Below the elbow end of a robot's upper arm, everything turns about the arm's own axis. A ball bearing there takes the bending, and this part holds it between the arm's two side plates. Datum: the bearing's axis and its lower face.

- Bearing: 30 x 42 x 7 mm, put in from below.
- Side plates: inner faces 48 mm apart, each with two M2.5 clearance holes, 17.5 mm to either side of the axis and 4.5 mm up.
- A flat retaining plate closes the underside and clamps the outer ring. It has four M2.5 threads at 34 x 48 mm, with the 34 mm across the side plates. Its screws come from above.
- A 33 mm hub turns in the opening above the bearing.
- Load: 2.8 N m of bending. The servo's horn, 16.5 mm above the bearing's middle, is the hub's other support.
- Ten a year.

With the horn as second support, the bearing carries about 2.8 / 0.0165 = 170 N. That is light, but the seat must be round and square to the side faces. So I mill a block of aluminium 6061 and bore the seat in the same setting.

The block is 48 mm wide, to fill the space between the plates, and 8.8 mm high: 6.8 mm for the bearing's seat and 2 mm for a shoulder above it. The seat is 41.98 mm, a light press fit. The shoulder's bore is 39 mm, so it supports the outer ring and clears the turning hub by 3 mm a side.

In a seat 7 mm deep the retaining plate doesn't clamp the bearing: the outer ring is 7 mm wide at most and may be 0.12 mm narrower, so the flat plate meets the block first. The block's underside therefore lies 0.2 mm above the bearing's lower face. I hold the seat's depth to 6.8 ± 0.05 mm, so the ring stands 0.03 to 0.25 mm proud for the plate to press on.

Beside the seat only 3 mm of wall remain, too little for threads. The side threads therefore sit 17.5 mm off the axis, where the round seat has drawn away and about 12 mm of metal is left. The retainer's screws need to pass outside the bearing, towards the corners. That makes the block 58 mm long.

The part in CadQuery (millimetres):

```python
"""Twist housing."""

import cadquery as cq

THREAD_PITCH = {2: 0.4, 2.5: 0.45, 3: 0.5, 4: 0.7, 5: 0.8, 6: 1, 8: 1.25}
CLEAR = {2: 2.2, 2.5: 2.7, 3: 3.4, 4: 4.5, 5: 5.5, 6: 6.6}
LEAD_IN = 0.3
SEAT_PRESS = 0.02
TWIST_BEARING = (30, 42, 7)
ARM_W = 48
TWIST_T = 9  # the block's top, from the bearing's lower face
RING_PROUD = 0.2  # the outer ring stands out of its seat, for the retainer to clamp; the seat's depth is held to 0.05 either way
TWIST_DEPTH = 58
TWIST_SCREW_Y = 17.5
RETAINER_SCREWS = (34, 48)
BOTH = (-1, 1)


def tap(body, plane, points, way, d, depth):
    """Blind threads, with the core hole under them."""
    thread = plane.pushPoints(points).circle(d / 2).extrude(-way * depth)
    core = plane.pushPoints(points).circle((d - THREAD_PITCH[d]) / 2).extrude(-way * (depth + 2 * THREAD_PITCH[d]))
    return body.cut(thread).cut(core)


bore, outside, width = TWIST_BEARING

housing = (
    cq.Workplane("XY", origin=(0, 0, RING_PROUD))
    .box(ARM_W, TWIST_DEPTH, TWIST_T - RING_PROUD, centered=(True, True, False))
    .edges("|Z")
    .fillet(4)
)

# A bearing's seat, its lead-in, and the shoulder's bore behind.
housing = (
    housing.faces("<Z")
    .workplane(origin=(0, 0, 0))
    .cboreHole(outside - (outside - bore) / 4, outside - SEAT_PRESS, width - RING_PROUD)
    .faces("<Z")
    .edges(cq.selectors.RadiusNthSelector(-1))
    .chamfer(LEAD_IN)
)

housing = (
    housing.faces("<Z")
    .workplane(origin=(0, 0, 0))
    .rarray(*RETAINER_SCREWS, 2, 2)
    .hole(CLEAR[2.5])
)

for s in BOTH:
    side = cq.Workplane("YZ", origin=(s * ARM_W / 2, 0, TWIST_T / 2))
    housing = tap(housing, side, [(t * TWIST_SCREW_Y, 0) for t in BOTH], s, 2.5, 5)

result = housing
```
